This block holds the upper end of a tow pin unit in a driverless tug. The pin pulls with up to 325 N, forward or back, at 290 mm above the floor.

From the pin's axis, x rearward, heights from the floor:
- The pin's guide has a 45 mm register, turned to 44.97 mm js7, and sits with a 74 mm flange on the block's top, at 229. Four M6 screws on a 60 mm circle hold it, at 45 degrees to x.
- A bulkhead's rear face is at x −61. Two M6 screws come through it at y ±25, height 221.
- Two upright cheeks, 90 mm wide and centred on the pin, have their inner faces at y ±48. M6 screws come through each at x ±30, height 221.
- A pillar with an M6 stud stands on top at x −50, y 0, and props the deck.

The unit is assembled on the bench and then lowered in. We need 200 a year.

Everything meets in this block from four sides, so it has to be solid enough for threads in its edges. I mill it from 6061 plate, 16 mm thick: an M6 thread at mid-height then keeps 5 mm of metal above and below.

In plan it runs from the bulkhead at x −61 to x 45, level with the cheeks' rear edges, and fills the 96 mm between them. The pull acts 69 mm above its middle, a moment of 325 N × 69 mm = 22 N m, which goes into both cheeks and the bulkhead.

The 45 mm bore, finished to H8, takes the guide's register with 0.02 to 0.08 mm of play, and has a 0.5 mm lead-in at the top. Four through threads hold the flange, and a fifth takes the deck pillar. Four blind M6 threads in the sides and two in the front end receive the other screws. The main faces take two set-ups; the edge threads are cut in a jig.

The model, in build123d:

```python
"""Pin head; z = 0 is its underside, 213 mm above the floor."""

import math
from build123d import *

HIGH = (Align.CENTER, Align.CENTER, Align.MAX)
UP = (0, 0, 1)
FRONT = (-1, 0, 0)
SIDES = (-1, 1)  # left, right; front, back
PITCH = {3: 0.5, 4: 0.7, 5: 0.8, 6: 1, 8: 1.25}
LEAD = 0.5
WALL_T = 3
PILLAR_AT = (-50, 0)
DRIVE_WALL_X = -64
BAY_X = DRIVE_WALL_X + WALL_T
TAP_DEEP = 12
ENTERS = {"runner end": 9, "runner foot": 9, "bulkhead": 13, "axle": 13, "spring rod": 9}  # how far screws go into blind threads
HEAD_T = 16
HEAD_Y = 48
HEAD_X = 45
HEAD_R = 4
HEAD_SIDE_X = 30
HEAD_END_Y = 25
GUIDE_D = 45
GUIDE_PCD = 60
GUIDE_HOLES = [(GUIDE_PCD / 2 * math.cos(a), GUIDE_PCD / 2 * math.sin(a)) for a in (math.radians(45 + 90 * k) for k in range(4))]


def at(origin, z=UP, x=None):
    """A place with its z, and if given its x, along these directions."""
    return Location(Plane(origin, x_dir=x, z_dir=z))


def holes(points, d):
    """Round holes in the sketch at hand."""
    with Locations(*points):
        Circle(d / 2, mode=Mode.SUBTRACT)


def bores(places, d, deep):
    """Holes in the part at hand, each from its place inward."""
    with Locations(*places):
        Cylinder(d / 2, deep, align=HIGH, mode=Mode.SUBTRACT)


def sinks(places, d, mouth):
    """90 degree countersinks in the part at hand."""
    with Locations(*places):
        Cone(d / 2, mouth / 2, (mouth - d) / 2, align=HIGH, mode=Mode.SUBTRACT)


def tap_depths(size, deep=TAP_DEEP):
    """How deep a blind hole is tapped and drilled for a screw that enters so far."""
    return deep + 2 * PITCH[size], deep + 5 * PITCH[size]


def taps(places, size, deep=TAP_DEEP):
    """Blind tapped holes in the part at hand."""
    threaded, drilled = tap_depths(size, deep)
    bores(places, size, threaded)
    bores(places, size - PITCH[size], drilled)


with BuildPart() as head:
    with BuildSketch():
        with Locations(((BAY_X + HEAD_X) / 2, 0)):
            RectangleRounded(HEAD_X - BAY_X, 2 * HEAD_Y, HEAD_R)
        holes([(0, 0)], GUIDE_D)
        holes([*GUIDE_HOLES, PILLAR_AT], 6)
    extrude(amount=HEAD_T)
    sinks([(0, 0, HEAD_T)], GUIDE_D, GUIDE_D + 2 * LEAD)
    taps([at((e * HEAD_SIDE_X, s * HEAD_Y, HEAD_T / 2), (0, s, 0)) for s in SIDES for e in SIDES], 6)
    taps([at((BAY_X, s * HEAD_END_Y, HEAD_T / 2), FRONT) for s in SIDES], 6, ENTERS["bulkhead"])

result = head.part
```
